- Closes a quadcopter's motor pod and carries the motor.
- Datum: rotor axis, x outward, z = 0 at the arm's axis.
- Motor: 23 mm base seated at z = 5, four M2 x 5 screws from below on a 16 mm circle at ±45 and ±135 degrees, 4.2 mm air holes at 0 and ±90 degrees on the same circle. Leads leave toward -x; their plug, 14 x 9.8 x 3.9 mm, must pass inside.
- Below: a cup with its rim at z = 0, bosses 15 mm out at ±60 and ±140 degrees; a board with its top at z = -2.6 and holes at (-21, ±7.4) and (13, 0). Its socket is 12.6 mm wide, from x = -19 to -9, up to z = 1.8.
- Tube: 8 mm, ending at x = -45; leg screws come up at (-50.6, ±5.9), to z = 5.
- Collar: 10.6 mm bore, x = -81 to -65.
- Loads: 3.7 N lift, 0.07 N m; a hard landing, 30 N up and 15 N sideways at the foot, pulls up to 150 N on one leg screw; the motor runs warm.
- 80,000 a year; no slides.

A warm motor needs a seat that stays flat, so the cover is glass-filled nylon. Lift and torque are small: 0.07 N m on four screws 8 mm out is 2.2 N each. A deck of 1.8 mm is enough, and leaves 3.2 mm of each M2 screw in the motor. The leg screws pull harder, up to 150 N on one in a hard landing. Its 2 mm thread is full over 3.1 mm in the cover: π x 2 x 3.1 = 19.5 mm², so 7.7 MPa in shear, which this nylon bears several times over.

The cover rests on the cup only at the four screw bosses. Elsewhere a gap of 0.3 mm remains, so the leg screws can draw its half-round seat down on the tube.

The motor sits in a shallow recess. Three vents in the deck let air through, with four notches in the rim. The 8 mm hole in the middle only clears the shaft's end; the motor's base closes it to air. A slot that runs partly under the motor passes the plug before the motor is seated, and an arch leads the wires into a hood between the motor and the neck, where there is room for a loop.

Small posts hold the board down. A relief clears its socket by 0.3 mm at the sides and top.

The model, in build123d:

```python
"""Controller cover."""

import math
from functools import cache
from build123d import *

ROTOR_R = 190
ARM_ANGLES = (-45, -135, 135, 45)
DRAFT = 1.5
WALL = 1.4
CLAMP_GAP = 0.3
PILOT = 1.6
CLEAR = 2.2
BOSS_D = 4.6
LEG_SCREW_L = 16
PILOT_SPARE = 0.6
TUBE_D = 8
TUBE_L = 125
TUBE_START = 20
CUP_R = 18.5
CUP_DEPTH = 8
POD_HALF = 8.8
POD_WAIST = -30
POD_END = -54
POD_WALL = 1.2
NECK_R, NECK_FLARE, NECK_END, NECK_RIB_TOP = 6.2, (-58, 7.4), -65, 9.2
TUBE_END = TUBE_START + TUBE_L - ROTOR_R
CUP_SCREW_R, CUP_SCREW_ANGLES, CUP_SCREW_Z, COUNTERBORE = 15, (60, 140, -140, -60), 2.2, 4.4
NOTCH_R, NOTCH_W, NOTCH_ANGLES = 14.3, 6, (25, 98, -98, -25)
FLANK_TOP, DECK_TOP, MOTOR_Z, DECK_T, DECK_HOLE = 3, 6, 5, 1.8, 8
HOOD_TOP, HOOD_END, ARCH, ARCH_X = 10, -17.5, (5.4, 11.8), (-24, -17)  # the motor's leads enter the hood by the arch
PLUG_SLOT = (-6, 2.9)  # outer end and half width of the slot that the motor's plug passes
LEG_SCREWS = [(-50.6, side * 5.9) for side in (-1, 1)]
ESC_Z = -3.6
ESC_T = 1
ESC_POSTS = [(-21, -7.4), (-21, 7.4), (13, 0)]
ESC_POST_D = 3
PHASE_SOCKET = (9.9, 12.6, 4.4)
PHASE_SOCKET_X = -19
SOCKET_PLAY = 0.3  # the cover clears the motor's socket at its sides and top
SLEEVE_L = 16
CHAMFER = 0.3
TONGUE_L, TONGUE_R = 14, 5.25  # the sleeve's screws press the tongues of cup and cover onto the tube
LEG_HEAD_T = 3
CAN_D = 23
MOTOR_PCD = 16
VENT_D = 4.2


def slope(degrees):
    return math.tan(math.radians(degrees))


def polar(radius, degrees, side=0.0):
    """The point at that radius and angle, moved sideways by side."""
    c, s = math.cos(math.radians(degrees)), math.sin(math.radians(degrees))
    return radius * c - side * s, radius * s + side * c


CUP_SCREWS = [polar(CUP_SCREW_R, a) for a in CUP_SCREW_ANGLES]
MOTOR_SCREWS = [polar(MOTOR_PCD / 2, a) for a in ARM_ANGLES]
MOTOR_VENTS = [polar(MOTOR_PCD / 2, a) for a in (-90, 0, 90)]


def posts(spots, d, z0, z1, draft=0.0):
    """Bosses, pegs or holes of diameter d at z0, which narrow toward z1 by the draft."""
    high, planes = abs(z1 - z0), [Plane((x, y, z0), z_dir=(0, 0, z1 - z0)) for x, y in spots]
    return [Solid.make_cone(d / 2, d / 2 - high * slope(draft), high, p) if draft else Solid.make_cylinder(d / 2, high, p) for p in planes]


def block(x0, x1, half, z0, z1, draft=DRAFT):
    """A box from x0 to x1 and half to each side at z0, which narrows toward z1 by the draft."""
    way, high, long = math.copysign(1, z1 - z0), abs(z1 - z0), x1 - x0
    lean = high * slope(draft)
    return Solid.make_wedge(long, high, 2 * half, lean, lean, long - lean, 2 * half - lean, Plane((x0, way * half, z0), (1, 0, 0), (0, -way, 0)))


def rod(d, x0, x1):
    return Solid.make_cylinder(d / 2, x1 - x0, Plane.YZ.offset(x0))


def rib(corners, thick):
    """A drafted rib along x, from its corners in x and z."""
    xs, zs = zip(*corners)
    with BuildPart() as part:
        with BuildSketch(Plane.XZ):
            Polygon(*corners, align=None)
        extrude(amount=thick, both=True)
        add(block(min(xs), max(xs), thick / 2, min(zs), max(zs) + 1, 0.7), mode=Mode.INTERSECT)
    return part.part


def pod_outline(inset, end):
    """A keyhole: the round cup, flanks that run in to the waist, and a straight tail to end."""
    radius, half = CUP_R - inset, POD_HALF - inset
    turn = math.degrees(math.atan2(POD_HALF, POD_WAIST) - math.acos(CUP_R / math.hypot(POD_WAIST, POD_HALF)))
    x, y = polar(radius, turn)
    waist = x - (y - half) * slope(180 - turn)
    tail = [(end, half)] if end < waist - 1 else []
    with BuildSketch() as outline:
        with BuildLine():
            ThreePointArc((x, -y), (radius, 0), (x, y))
            Polyline((x, y), (waist, half), *tail, *((u, -v) for u, v in tail), (waist, -half), (x, -y))
        make_face()
    return outline.sketch


def neck(z, way):
    """Half of the pod's round neck and of the tongue in the sleeve, from the parting at z."""
    tip = NECK_END - TONGUE_L
    with BuildPart() as part:
        with BuildSketch():
            Polygon((tip, 0), (POD_END + 2, 0), (POD_END + 2, NECK_FLARE[1]), (POD_END, NECK_FLARE[1]), (NECK_FLARE[0], NECK_R), (NECK_END, NECK_R),
                    (NECK_END, TONGUE_R), (tip + 2 * CHAMFER, TONGUE_R), (tip, TONGUE_R - CHAMFER), align=None)
        revolve(axis=Axis.X)
        add(block(tip, 0, CUP_R, z, way * CUP_R, 1), mode=Mode.INTERSECT)
    return part.part


def pod_seat(play=0.0):
    return rod(TUBE_D + play, NECK_END - SLEEVE_L, TUBE_END + 1)


def saddle(z):
    """A rib over the tube's end and the bosses of the clamp screws, from the parting to the wall at z"""
    return [block(TUBE_END - POD_WALL - 0.2, TUBE_END - 0.2, CUP_R, 0, z, -0.5), *posts(LEG_SCREWS, BOSS_D, 0, z, -0.5)]


def vault(half, top, x0, x1):
    """A half-round hood along x, with draft on its ends."""
    with BuildPart() as part:
        with BuildSketch(Plane.YZ.offset(x0)):
            with Locations((0, CLAMP_GAP)):
                Ellipse(half, top - CLAMP_GAP)
        extrude(amount=x1 - x0)
        add(block(x0, x1, CUP_R, CLAMP_GAP, top + 1, 4), mode=Mode.INTERSECT)
    return part.part


def cover_body(inset, end, deck):
    with BuildPart() as body:
        with BuildSketch(Plane.XY.offset(CLAMP_GAP)):
            add(pod_outline(inset + 0.2, POD_WAIST))
        extrude(amount=FLANK_TOP - CLAMP_GAP - inset, dir=(0, 0, 1), taper=2 * DRAFT)
        add(posts([(0, 0)], 2 * (CUP_R - inset), CLAMP_GAP, deck, DRAFT))
        if not inset:
            fillet(body.edges().group_by(Axis.Z)[-1], 0.8)
        add(vault(POD_HALF - inset, HOOD_TOP - inset, end, HOOD_END - inset))
        add(vault(ARCH[0] - inset, ARCH[1] - inset, ARCH_X[0] + inset, ARCH_X[1] + inset / 2))
    return body.part


def cover_notches():
    """Vents in the cover's rim."""
    return [block(NOTCH_R, CUP_R + 3, NOTCH_W / 2, 0, DECK_TOP + 1, -3).rotate(Axis.Z, a) for a in NOTCH_ANGLES]


@cache
def cover_room():
    """The hollow under the cover, with the tube's seat, a relief over the motor's socket and the slot for its plug"""
    long, wide, high = (size + SOCKET_PLAY for size in PHASE_SOCKET)
    with BuildPart() as room:
        add(cover_body(POD_WALL, POD_END + POD_WALL, MOTOR_Z - DECK_T))
        add(block(ARCH_X[1] - 1, PLUG_SLOT[0], PLUG_SLOT[1] + 0.3, CLAMP_GAP, DECK_TOP + 0.5, 2 * DRAFT))
        add(saddle(HOOD_TOP), mode=Mode.SUBTRACT)
        add(posts(CUP_SCREWS, COUNTERBORE + 2.4, CLAMP_GAP, DECK_TOP, -1), mode=Mode.SUBTRACT)
        add(posts(ESC_POSTS, ESC_POST_D - 0.4, ESC_Z + ESC_T, HOOD_TOP, -0.6), mode=Mode.SUBTRACT)
        add(block(PHASE_SOCKET_X - SOCKET_PLAY, PHASE_SOCKET_X + long, (wide + SOCKET_PLAY) / 2, ESC_Z + ESC_T + high, CLAMP_GAP, -DRAFT))
        add(pod_seat())
        add(posts(LEG_SCREWS, PILOT, 0, LEG_SCREW_L - CUP_DEPTH - LEG_HEAD_T + PILOT_SPARE))
    return room.part


with BuildPart() as cover:
    add(cover_body(0, POD_END, DECK_TOP))
    add(neck(CLAMP_GAP, 1))
    add(rib([(NECK_END + 0.2, TONGUE_R), (POD_END + 1, TONGUE_R), (POD_END + 1, NECK_RIB_TOP), (NECK_END + 0.2, NECK_R + 0.2)], WALL))
    add(cover_room(), mode=Mode.SUBTRACT)
    add(posts(CUP_SCREWS, BOSS_D, CLAMP_GAP, 0) + posts(ESC_POSTS, ESC_POST_D - 0.4, ESC_Z + ESC_T, CLAMP_GAP, -0.6))
    add(cover_notches(), mode=Mode.SUBTRACT)
    add(posts([(0, 0)], CAN_D + 0.3, MOTOR_Z, DECK_TOP + 1, -DRAFT), mode=Mode.SUBTRACT)
    add(posts(CUP_SCREWS, COUNTERBORE, CUP_SCREW_Z, DECK_TOP + 1, -1), mode=Mode.SUBTRACT)
    add(posts(CUP_SCREWS + MOTOR_SCREWS, CLEAR, 0, DECK_TOP), mode=Mode.SUBTRACT)
    add(posts(MOTOR_VENTS, VENT_D, 0, DECK_TOP) + posts([(0, 0)], DECK_HOLE, 0, DECK_TOP), mode=Mode.SUBTRACT)

result = cover.part
```
